Two steel posts stand in the plastic base of a two-channel peristaltic pump. One carries the locking levers, the other the catches that prop them, one above the other. Locking forces the posts apart. A part is needed to join their tops.

- With the lever post's axis as origin, the catch post stands at x = -12.5, y = 33 mm. Their pitch can vary slightly.
- Both posts are 8 mm across, end at the same height, and have an M5 thread 10 mm deep in the top.
- The upper lever and catch turn on the posts in bores of up to 8.2 mm. Their tops lie 0.15 mm below the post ends. They must turn freely but not lift off.
- Each channel pushes the lever post with up to 138 N and the catch post with 83 N the other way. Take 2 x 138 = 276 N as the limit for the joining part.
- Fingers work right beside it, and it is wiped with water or 70% ethanol.
- 2,000 pumps a year, one in each.

The load is a straight pull between two posts of equal height, so a flat strip with two holes is enough. It is laser cut from 0.8 mm stainless 304, which water and ethanol don't attack. At 2,000 a year that avoids paying for a stamping tool.

The holes are 35.3 mm apart, the distance between the posts. At 5.2 mm they leave 0.1 mm round each M5 screw, so the plate still drops on if the pitch is 0.2 mm out. Should the clamped joint slip, the posts can spread by only about that much before the screws bear on the holes.

The strip is 12 mm wide. It reaches about 2 mm past the bores of lever and catch on either side, which keeps them on their posts, while its flat underside leaves them their 0.15 mm of play. Beside a hole, (12 - 5.2) x 0.8 = 5.4 mm² of steel remains, so 276 N gives about 51 MPa, well below the yield of 304.

The ends are full rounds and the cut edges are tumbled, because fingers pass close by.

CAD program (FreeCAD, mm):

```python
"""Tie plate, drawn along X with the axis of one hole as origin and its underside at z = 0; it fits either way round.

The posts' places are measured from the axis of the pump's rotor, and only give the distance between the holes.
"""

import FreeCAD as App
import Part
from FreeCAD import Vector
from math import hypot

LEVER_POST = (-41.5, -60.5)
CATCH_POST = (-54, -27.5)
TIE_L = hypot(LEVER_POST[0] - CATCH_POST[0], LEVER_POST[1] - CATCH_POST[1])
TIE_W, TIE_T = 12, 0.8

r = TIE_W / 2
outline = Part.Wire([
    Part.LineSegment(Vector(0, -r, 0), Vector(TIE_L, -r, 0)).toShape(),
    Part.Arc(Vector(TIE_L, -r, 0), Vector(TIE_L + r, 0, 0), Vector(TIE_L, r, 0)).toShape(),
    Part.LineSegment(Vector(TIE_L, r, 0), Vector(0, r, 0)).toShape(),
    Part.Arc(Vector(0, r, 0), Vector(-r, 0, 0), Vector(0, -r, 0)).toShape(),
])
plate = Part.Face(outline).extrude(Vector(0, 0, TIE_T))

for x in (0, TIE_L):
    plate = plate.cut(Part.makeCylinder(5.2 / 2, 3 * TIE_T, Vector(x, 0, -TIE_T)))

result = plate
Part.show(result)
```
